- Hollow shaft of a small joint motor; drives a strain wave gear at up to 3,000 rpm.
- Datum: the joint's cap face, z = 0; all stations along the axis.
- Wave generator: bore 14 H6 with flats 13 apart, z = 19.8 to 24.2; must run true within 0.02; about 27 N of thrust that reverses.
- Shaft seal: for 15 dia, z = 24.7 to 27.7.
- Ball bearings: 15 bore, z = 28 to 33 and 49.4 to 54.4.
- Rotor: 17 bore, z = 35.5 to 47.5, bonded on.
- Brake disc: bore 14 with flats 13 apart, z = 57.1 to 59.3.
- Encoder ring: bore 14 H6, z = 61 to 69.6, removable, locked by an M2 set screw.
- A standing or slowly turning 8 mm tube passes through, with a seal 11 x 2.5 between it and the shaft's front end.
- 0.28 N m at the gear's peak, the gear's losses included. 3,000 a year.

Torque is small here; running true is the hard part. The shaft is C45, turned, with flats milled and seats ground.

The wave generator's seat is 14.022 ± 0.004 mm, so it is always tight in its H6 bore and no glue gap can set it off centre. The flats are 12.8 mm across in bores of 13: they only drive, and the round seat does the centring. Both bearings sit on 15.005 mm journals, and the front one is long enough for the seal's lip as well.

A 19 mm collar stops the rotor, whose 16.96 mm seat leaves a film for the bond. The seat's far end is the rear bearing's shoulder. The tail is 13.99 mm, so the encoder ring slides on and comes off again, and its set screw bears on a flat.

The 10 mm bore leaves 1 mm round the tube. It opens to 11 mm at the front for the seal, where 0.9 mm of wall remains under the flats.

The part in FreeCAD (millimetres):

```python
"""Small motor shaft."""

import FreeCAD as App
import Part
from FreeCAD import Vector

EDGE = 0.3
GAP = 0.5
CAP_LIP = 1.5
SHAFT_D, SHAFT_BORE, END_D, BORE_FLATS = 15, 10, 14, 13
END_FLATS = BORE_FLATS - 0.2  # the round seat centres cam, pulley and brake disc; the flats only drive them
BOND = 0.04
RING_PRESS = 0.005
CAM_PRESS = 0.022
CAM_SEAT, MAGNET_SEAT, JOURNAL_D, SPRING_H = END_D + CAM_PRESS, END_D - 0.01, SHAFT_D + RING_PRESS, 0.6
BALL_W = 5
SEAL_W = 3
TUBE_SEAL_D, TUBE_SEAL_W = 11, 2.5
MAGNET_TOP = 13.6

# One size of joint, with its stations along the axis.
roller_w, cup_l, spline_w = 8, 13, 5
stack, winding, rotor_bore = 8, 3.5, 17
roller_z = CAP_LIP + roller_w
cup_z = roller_z + 2
gear_z = cup_z + cup_l
spline_z = gear_z - spline_w
front_z = gear_z + GAP + SEAL_W
stack_z = front_z + BALL_W + 1 + winding
rear_z = stack_z + stack + winding + 1
plate_z = rear_z + BALL_W + 1


def contour(start, outside, inside):
    """Corners of the half section, up the outside and down the bore, with every proud edge chamfered."""
    sides = []
    for steps in (outside, inside):
        starts = [start] + [z for _, z in steps]
        sides.append([Vector(d / 2, 0, z) for (d, to), low in zip(steps, starts) for z in (low, to)])
    loop, corners = sides[0] + sides[1][::-1], []
    for before, here, after in zip(loop[-1:] + loop, loop, loop[1:] + loop[:1]):
        a, b = before - here, after - here
        size = min(EDGE, 0.4 * a.Length, 0.4 * b.Length)
        if a.cross(b).y > 0:
            corners += [here + a * (size / a.Length), here + b * (size / b.Length)]
        else:
            corners.append(here)
    return corners


def turn(start, outside, inside):
    corners = contour(start, outside, inside)
    half = Part.Face(Part.makePolygon(corners + corners[:1]))
    return half.revolve(Vector(0, 0, 0), Vector(0, 0, 1), 360)


# steps (diameter, up to z), from start
start, seat = spline_z + EDGE, gear_z - EDGE
shoulder = rear_z - SPRING_H
tail = (plate_z - GAP, plate_z + MAGNET_TOP - EDGE)
outside = [
    (CAM_SEAT, seat),
    (JOURNAL_D, front_z + BALL_W),
    (17.5, front_z + BALL_W + 1),
    (rotor_bore + 2, stack_z - 2),
    (rotor_bore - BOND, shoulder),
    (JOURNAL_D, tail[0]),
    (MAGNET_SEAT, tail[1]),
]
inside = [(TUBE_SEAL_D, start + TUBE_SEAL_W), (SHAFT_BORE, tail[1])]
shaft = turn(start, outside, inside)

# the stretches with two flats: under the wave generator, and under brake disc and encoder ring
for low, high in [(start, seat), tail]:
    for x in (END_FLATS / 2, -END_FLATS / 2 - 2):
        shaft = shaft.cut(Part.makeBox(2, END_D, high - low, Vector(x, -END_D / 2, low)))

result = shaft.removeSplitter()
Part.show(result)
```
